A soft gripper has three of these air-driven fingers; 900 are needed a year. Each curls toward the work under pressure and away under vacuum.

Heights are from the manifold's underside:

- At +1.0 bar, press with 5 N at 20 mm below; free tip travel at least 40 mm in, and 35 mm out at -0.3 bar.
- Reach at most 75 mm below.
- Socket: D-shaped, 20.2 x 20.4 up to 2 mm, 18.2 x 17.6 from 2.8 to 4.3, then 16.8 x 16.2, narrowing to 16.4 x 15.8 at 9.5.
- A spigot inside, 11.6 x 11 from 3 up, has a bead 13 x 12.4 at 4.6 to 5.8. A 1 mm O-ring seals at 5.2.
- A steel nut, pushed in from above, holds the root against 27 N: hexagon 14 across flats, 15.6 over corners, top at 3, 3.5 thick, 45 degree nose.
- Touches food; 5 million grips.

To curl on one bar, one side must lengthen easily while the other only bends. The side away from the work is therefore a bellows of six ribs with a 1.2 mm wall at its front. The gripping wall is 3.8 mm, thinned to 1.7 at six rounded grooves; a seventh lies at the lower end of the air room. Seven bars, 1.8 mm proud, hold the work, and the tip is a solid blade about 5 mm thick that slides under it.

Food-grade silicone of 60 Shore A stands the repeated bending; the life is still to be tested. It is injected between two halves over a ribbed core, which is stripped out through the root, so no waist may stretch by more than half.

The stepped D collar fits the socket one way round and has a groove for the O-ring. Inside, a hexagonal pocket 0.15 mm tight on each side clocks the nut. The 12.4 mm throat above it leaves a lip that the nut's flange catches by at least 0.8 mm. The spigot and socket then keep the lip from escaping.

The model, in build123d:

```python
"""Finger. Heights count from the fingertip; the manifold's underside is at 67.5."""

from build123d import *

FINGER_L, FINGER_W, FINGER_D = 77, 20, 22
FACE = 9.4  # y of the gripping face
FACE_R = 1.2  # its long edges
BARS, BAR_PITCH = 7, 8.5
BAR_L, BAR_H, BAR_OUT, BAR_R = 17.4, 3.5, 1.8, 0.5
GROOVE_R, GROOVE_DEPTH, GROOVE_EDGE_R = 2.2, 2.1, 0.6
ROOT_TOP = 69.5
ROOT = (ROOT_TOP, FINGER_D - BAR_OUT, 0.85, 0.56, 0)
WAISTS = [(64.4, 13.2, 0.55, 0.38, 0.1), (55.8, 12.9, 0.55, 0.38, 0.1), (46.8, 12.3, 0.55, 0.38, 0.1),
          (37.6, 11.2, 0.53, 0.38, 0.1), (28.2, 10, 0.5, 0.38, 0.1), (19.2, 8.3, 0.48, 0.38, 0.05)]
CRESTS = [(60.6, 19, 0.7, 0.6, 0.12), (51.7, 18.4, 0.7, 0.6, 0.12), (42.6, 17.5, 0.68, 0.58, 0.12),
          (33.2, 16.3, 0.66, 0.56, 0.1), (23.8, 14.8, 0.6, 0.54, 0.05), (14.8, 13, 0.56, 0.52, 0)]
BLADE = (7.3, 4.8, 0.7, 0.82, 0)
TIP_R, TIP_EDGE_R = 3.2, 1.9  # the blade's corners, and its end edge
ROOT_RUN, CREST_RUN, WAIST_RUN, BLADE_RUN, TIP_RUN = 4.4, 3.7, 2, 3.6, 0.4
WALL, FACE_WALL = 1.2, 3.8  # bellows wall and gripping wall, in 60 Shore A
ROOM_TOP, ROOM_ROOT_DEPTH, ROOM_ROOT, ROOM_ROOT_R = 68, 16.6, (6.2, 0.5), 5  # nearly round, inside the pocket's cone
ROOM_WAISTS = [(7.9, 0.38), (7.9, 0.37), (7.8, 0.35), (7.6, 0.29), (7.1, 0.25), (6, 0.22)]
ROOM_CRESTS = [(8.5, 0.63), (8.5, 0.63), (8.5, 0.6), (8.4, 0.56), (8.3, 0.48), (6.8, 0.36)]  # the last is narrower, to strip through its waist
ROOM_ROOT_RUN, ROOM_CREST_RUN, ROOM_WAIST_RUN, ROOM_R, ROOM_END = 1.5, 2.5, 3.2, 1, 1.2
FOOT, FOOT_TOP = (0.7, 0.8), 70.3
STEP, STEP_TOP = (1, 0.5), 71.8
NECK, NECK_TOP = (2.4, 4.4), 73.3  # floor of the ring's groove
CONE, RIM = (1.8, 5), (2.5, 4.3)
MOUTH, RIM_R = (3.8, 3.4), 0.3
THROAT = (MOUTH[0], 5.5)  # the mouth turns nearly round at the lip, so that the flange bears all round
LIP_PRELOAD, POCKET_GRIP = 0.3, 0.15  # the flange presses this far into the lip, and into the walls of its pocket
STEM_TOP = 76
FLANGE_AF, FLANGE_D, FLANGE_TOP, FLANGE_T = 14, 15.6, 70.5, 1.2  # the hexagon of the bar clocks it in the collar, any of six ways round
NOSE_H = 2.3  # 45 degree lead-in, whose end is smaller than the throat
NOSE_D = FLANGE_D - 2 * NOSE_H
FLANGE_H, STEM_L = NOSE_H + FLANGE_T, STEM_TOP - FLANGE_TOP
INSERT_L = FLANGE_H + STEM_L
INSERT_Z = STEM_TOP - INSERT_L
QUARTER = 0.55  # a cubic curve with this handle is a quarter circle


def section(z, depth, flank, front, droop, half=FINGER_W / 2, rear=FACE, corner=FACE_R):
    """Control points of the finger's D section: flat gripping face, two corners, two flanks that meet at the front."""
    start, nose, bend = rear - corner, FACE - depth, corner * (1 - QUARTER)
    right = [(0, nose), (front * half, nose), (half, start + flank * (nose - start)), (half, start),
             (half, rear - bend), (half - bend, rear), (half - corner, rear)]
    left = [(-x, y) for x, y in reversed(right)]
    spans = [right[:4], right[3:], [right[-1], left[0]], left[:4], left[3:]]
    return [[Vector(x, y, z - droop * (FACE - y)) for x, y in span] for span in spans]


def raised(spans, dz):
    return [[point + Vector(0, 0, dz) for point in span] for span in spans]


def outline(spans):
    return Face(Wire([Edge.make_bezier(*span) for span in spans]))


def skin(stations, end):
    """A smooth solid down through (section, run) stations, along the finger at each; three more sections round off its end."""
    bands = [(a, raised(a, -run_a), raised(b, run_b), b) for (a, run_a), (b, run_b) in zip(stations, stations[1:])]
    bands.append((stations[-1][0], *end))
    patches = [Face.make_bezier_surface(list(spans)) for band in bands for spans in zip(*band)]
    return Solid(Shell([outline(stations[0][0]), *patches, outline(end[-1])])).fix()


def dee(z, inset, corner):
    """The collar's outline at height z: round toward the bellows, flat toward the gripping face."""
    radius = FINGER_W / 2 - inset
    with BuildSketch(Plane.XY.offset(z), mode=Mode.PRIVATE) as sketch:
        Circle(radius)
        Rectangle(2 * radius, FACE - inset, align=(Align.CENTER, Align.MIN))
        split(bisect_by=Plane.XZ.offset(inset - FACE))
        fillet(sketch.vertices().group_by(Axis.Y)[-1], corner)
    return sketch.sketch


def grown(shape, by):
    return shape[0] - by, shape[1] + by


def finger_body():
    """The finger's outside: bellows, blade, grooved and barred gripping face, stepped collar."""
    stations = [(section(*ROOT), ROOT_RUN)]
    for waist, crest in zip(WAISTS, CRESTS):
        stations += [(section(*waist), WAIST_RUN), (section(*crest), CREST_RUN)]
    tip = section(TIP_R, *BLADE[1:])
    stations += [(section(*BLADE), BLADE_RUN), (tip, TIP_RUN)]
    end = [raised(tip, -QUARTER * TIP_R)]
    for share in (1 - QUARTER, 1):
        edge = share * TIP_EDGE_R
        end.append(section(0, BLADE[1] - edge, *BLADE[2:], FINGER_W / 2 - share * TIP_R, FACE - edge, FACE_R - share))
    with BuildPart() as body:
        add(skin(stations, end))
        with BuildSketch(Plane.YZ):
            with Locations([(FACE + GROOVE_R - GROOVE_DEPTH, (k + 1.5) * BAR_PITCH) for k in range(BARS)]):
                Circle(GROOVE_R)
        extrude(amount=FINGER_W, both=True, mode=Mode.SUBTRACT)
        fillet(body.faces().filter_by(GeomType.CYLINDER).edges(), GROOVE_EDGE_R)
        with BuildPart() as bars:
            with Locations([(0, FACE + BAR_OUT, (k + 1) * BAR_PITCH) for k in range(BARS)]):
                Box(BAR_L, BAR_OUT + 2 * BAR_R, BAR_H, align=(Align.CENTER, Align.MAX, Align.CENTER))
            fillet(bars.edges(), BAR_R)
        loft([dee(ROOT_TOP, *FOOT), dee(FOOT_TOP, *STEP)])
        extrude(dee(FOOT_TOP, *STEP), STEP_TOP - FOOT_TOP)
        extrude(dee(STEP_TOP, *NECK), NECK_TOP - STEP_TOP)
        loft([dee(NECK_TOP, *CONE), dee(FINGER_L, *RIM)])
        fillet(body.faces().sort_by(Axis.Z)[-1].edges(), RIM_R)
    return body.part


def flange(height, less=0):
    """The root insert's hexagon, with its corners turned off and its conical nose on z = 0."""
    with BuildPart() as hexagon:
        with BuildSketch(Plane.XZ):
            Polygon((0, 0), (NOSE_D / 2, 0), (FLANGE_D / 2 - less, NOSE_H - less), (FLANGE_D / 2 - less, height), (0, height), align=None)
        revolve(axis=Axis.Z)
        with BuildSketch():
            RegularPolygon(FLANGE_AF / 2 - less, 6, major_radius=False)
        extrude(amount=height, mode=Mode.INTERSECT)
    return hexagon.part


def finger_room():
    """The air room that follows the ribs, the pocket for the root insert and the collar's mouth."""
    def inner(row, half, flank, down=0, more=0, corner=ROOM_R):
        z, depth, _, front, droop = row
        return section(z - down, depth - WALL - more, flank, front, droop, half - more, FACE - FACE_WALL - more, corner)

    stations = [(inner((ROOM_TOP, ROOM_ROOT_DEPTH, *ROOT[2:]), *ROOM_ROOT, corner=ROOM_ROOT_R), ROOM_ROOT_RUN)]
    for waist, crest, room_waist, room_crest in zip(WAISTS, CRESTS, ROOM_WAISTS, ROOM_CRESTS):
        stations += [(inner(waist, *room_waist), ROOM_WAIST_RUN), (inner(crest, *room_crest), ROOM_CREST_RUN)]
    end = [inner(CRESTS[-1], *ROOM_CRESTS[-1], down * ROOM_END, more * ROOM_END) for down, more in ((QUARTER, 0), (1, 1 - QUARTER), (1, 1))]
    with BuildPart() as room:
        add(skin(stations, end))
        add(flange(FLANGE_TOP - LIP_PRELOAD - INSERT_Z, POCKET_GRIP).translate((0, 0, INSERT_Z)))
        extrude(dee(FLANGE_TOP, *THROAT), -FLANGE_T)
        loft([dee(FLANGE_TOP, *THROAT), dee(STEP_TOP, *MOUTH)])
        extrude(dee(STEP_TOP, *MOUTH), FINGER_L - RIM_R - STEP_TOP)
        loft([dee(FINGER_L - RIM_R, *MOUTH), dee(FINGER_L, *grown(MOUTH, RIM_R))])
    return room.part


with BuildPart() as finger:
    add(finger_body())
    add(finger_room(), mode=Mode.SUBTRACT)

result = finger.part
```
